Our positioner's chuck has a flat, hollow body with three arms at 120°. I need the side that closes it between two neighbouring arms; two per chuck are of this plain kind, 240 a year.

The datum is the chuck's centre, on the table's surface. Each arm ends in a block 70 mm wide whose inner face is 580 mm out; the side runs from the corner of one block to the nearest corner of the next. A floor plate is welded inside along its foot, and a cover plate rests on its top edge, 93 mm up. Inside, posts 22 mm in diameter stand 400 mm out along each arm and 42 mm to either side. Between the arms the table should stay as open as possible for clamps.

The clamping screw pushes or pulls on one arm's end with up to 13.5 kN. Spatter hits the outside.

A straight side between the two corners would cover much of the table, and an angled one would need a bend and leave a sharp corner. I curve it inward in one arc, so that its hollow face comes to 225 mm from the centre. There it still passes outside the posts by roughly 13 mm.

The arc's radius is about 1,281 mm over some 995 mm of length. It is a laser-cut strip of S235, 93 mm wide and 6 mm thick, rolled. At that radius the outer fibres stretch by only 6 / 2,567 = 0.2%, so cold rolling is easy.

The floor and cover plates have to carry most of the 13.5 kN, since a curved strip alone would bend under it. The 6 mm gives the floor and the blocks a sound edge to weld to.

The part in CadQuery (millimetres):

```python
"""Chuck wall. The origin is at the foot of the hollow face, midway along it: on the table's surface, 225 mm out from the chuck's centre. x points outward, z up."""

import math
import cadquery as cq

CHUCK_R = 600
CHUCK_WAIST = 225
CHUCK_H = 105
TIP_W = 70
TIP_T = 20
CHUCK_WALL = 6
FACE_T = 12
FACE_Z = CHUCK_H - FACE_T
TIP_TURN = cq.Location((0, 0, 0), (0, 0, 1), -60)
TIP_IN = cq.Vector((TIP_TURN * cq.Location((CHUCK_R - TIP_T, TIP_W / 2, 0))).toTuple()[0])  # where a wall meets a tip
WALL_R = (TIP_IN.y ** 2 + (TIP_IN.x - CHUCK_WAIST) ** 2) / (2 * (TIP_IN.x - CHUCK_WAIST))
WALL_HALF = math.degrees(math.asin(-TIP_IN.y / WALL_R))


def polar(radius, angle):
    return radius * math.cos(math.radians(angle)), radius * math.sin(math.radians(angle))


def ring_sector(workplane, inner, outer, first, last):
    middle = (first + last) / 2
    return (
        workplane.moveTo(*polar(outer, first))
        .threePointArc(polar(outer, middle), polar(outer, last))
        .lineTo(*polar(inner, last))
        .threePointArc(polar(inner, middle), polar(inner, first))
        .close()
    )


wall = ring_sector(
    cq.Workplane("XY", origin=(WALL_R, 0, 0)),
    WALL_R, WALL_R + CHUCK_WALL, 180 - WALL_HALF, 180 + WALL_HALF,
).extrude(FACE_Z)

result = wall
```
